Please design the bush in which a mower deck's guide post slides. Each machine has two posts with two bushes apiece, so 1,200 a year, all alike.

The bush sits in a 32 mm hole in a 6 mm steel plate; take the plate's top face as datum. The post is plated steel, 25 mm in diameter, upright, and slides 200 mm at about 11 mm/s, a few times an hour. It pushes sideways with up to 760 N and drags the bush up and down.

At the upper bushes a 30 mm washer on the post comes down as the deck's last stop. It must land 7.5 mm above the datum, with 600 N. There is dust, rain and cut grass, and nobody will grease it.

No grease, wet grit and slow travel point to a plastic that slides dry and hardly swells in water: acetal. At 1,200 a year it is turned from bar, without a mould.

The bush is 18 mm long in all, so the side load presses with 760 / (25 × 18) = 1.7 MPa, which is low for acetal. The 25.4 mm bore leaves play for dirt and for the slight closing when the bush is pressed in, 0.2 mm over size.

A collar 38 mm in diameter and 7.5 mm high rests on the plate and forms the landing for the stop washer. On the ring between bore and washer 600 N makes about 3.6 MPa. The press fit alone might creep loose as the post drags, so a groove just below the plate takes a circlip. The bush then can't move either way.

The part in CadQuery (millimetres):

```python
"""Guide bush."""

import cadquery as cq

CIRCLIP_32 = (30.3, 37.4, 1.5)
POST_D = 25
GUIDE_T = 6
GUIDE_BUSH_D = 32
GUIDE_COLLAR = 7.5


def flanged_bush(bore, d, length, collar, high):
    """A bush that runs from z = 0 to -length under a collar."""
    return (
        cq.Workplane("XY")
        .circle(collar / 2)
        .circle(bore / 2)
        .extrude(high)
        .union(cq.Workplane("XY").circle(d / 2).circle(bore / 2).extrude(-length))
        .faces(">Z")
        .edges()
        .chamfer(0.4)
        .faces("<Z")
        .edges(cq.selectors.RadiusNthSelector(0))
        .chamfer(0.4)
        .faces("<Z")
        .edges(cq.selectors.RadiusNthSelector(-1))
        .chamfer(0.6)
    )


GUIDE_BUSH = flanged_bush(POST_D + 0.4, GUIDE_BUSH_D + 0.2, GUIDE_T + 4.5, 38, GUIDE_COLLAR)
GUIDE_GROOVE = (-GUIDE_T - 0.1, -GUIDE_T - CIRCLIP_32[2] - 0.2)

# for its circlip
groove = (
    cq.Workplane("XY", origin=(0, 0, GUIDE_GROOVE[0]))
    .circle(GUIDE_BUSH_D / 2 + 2)
    .circle(CIRCLIP_32[0] / 2)
    .extrude(GUIDE_GROOVE[1] - GUIDE_GROOVE[0])
)

result = GUIDE_BUSH.cut(groove)
```
